Tubing is locked onto a steel syringe tip by this threaded sleeve, which surrounds the tip's Luer cone. Datum: the shoulder on the tip where the sleeve seats.
- It is fixed for good on a spigot 8.44 mm in diameter and 2.5 mm long, in front of a 10 mm hub. The hub narrows to 9 mm for the last 0.8 mm before the shoulder. It must not turn when tubing is screwed on with about 100 N·mm.
- The cone ends 10.3 mm from the shoulder and must stand at least 2.1 mm proud of the sleeve.
- The inside thread accepts female Luer locks to ISO 80369-7: 8 mm across the roots, 7 mm across the crests, two starts, 5 mm lead.
- It is autoclaved at 121 °C with the syringe and wiped with ethanol.
- Demand is 2,000 a year.

A separate sleeve leaves room to cut the thread. Made in one piece with the tip, the tool would have to work in the narrow ring around the cone. I turn it from 316 stainless, the usual choice for repeated steam, and polish it.

The sleeve is 8 mm long, so the cone stands 2.3 mm proud. Its outside is 10 mm, flush with the hub, with 0.4 mm chamfers at both ends. That leaves a wall of 1.0 mm behind the thread roots.

The rear end has a socket of 8.4 mm diameter and 2.5 mm depth. Against the 8.44 mm spigot this is a press fit, which holds the sleeve true while it is laser welded to the hub. The weld then carries the tightening torque. In front of the socket the bore is 7 mm, the thread's crest diameter. Two right-hand grooves, 2.5 mm apart, make the two-start thread. Each is 1.3 mm wide at the root, with flanks at 25°.

CAD program (CadQuery, mm):

```python
"""Luer collar."""

from math import radians, tan
import cadquery as cq

HUB_D = 10
SPIGOT_D = 8.4
SPIGOT_L = 2.5
LOCK_L = 8
LOCK_THREAD, LOCK_CREST, LOCK_PITCH, LOCK_ROOT, LOCK_FLANK = 8, 7, 2.5, 1.3, 25  # ISO 80369-7 lock, two starts
CHAMFER = 0.4


def groove(section, lead):
    """One turn of a thread's groove, from its (radius, z) corners."""
    helix = cq.Wire.makeHelix(lead, lead, section[0][0])
    return cq.Workplane("XZ").polyline(section).close().sweep(helix, isFrenet=True)


r, half, wide = LOCK_THREAD / 2, LOCK_ROOT / 2, LOCK_ROOT / 2 + tan(radians(LOCK_FLANK))
turn = groove([(r, -half), (r, half), (r - 1, wide), (r - 1, -wide)], 2 * LOCK_PITCH)
collar = (
    cq.Workplane("XY")
    .circle(HUB_D / 2)
    .extrude(LOCK_L)
    .edges("%CIRCLE")
    .chamfer(CHAMFER)
    .faces("<Z")
    .workplane(origin=(0, 0, 0))
    .cboreHole(LOCK_CREST, SPIGOT_D, SPIGOT_L)
)
for k in range(-1, 4):
    collar = collar.cut(turn.translate((0, 0, k * LOCK_PITCH)))

result = collar
```
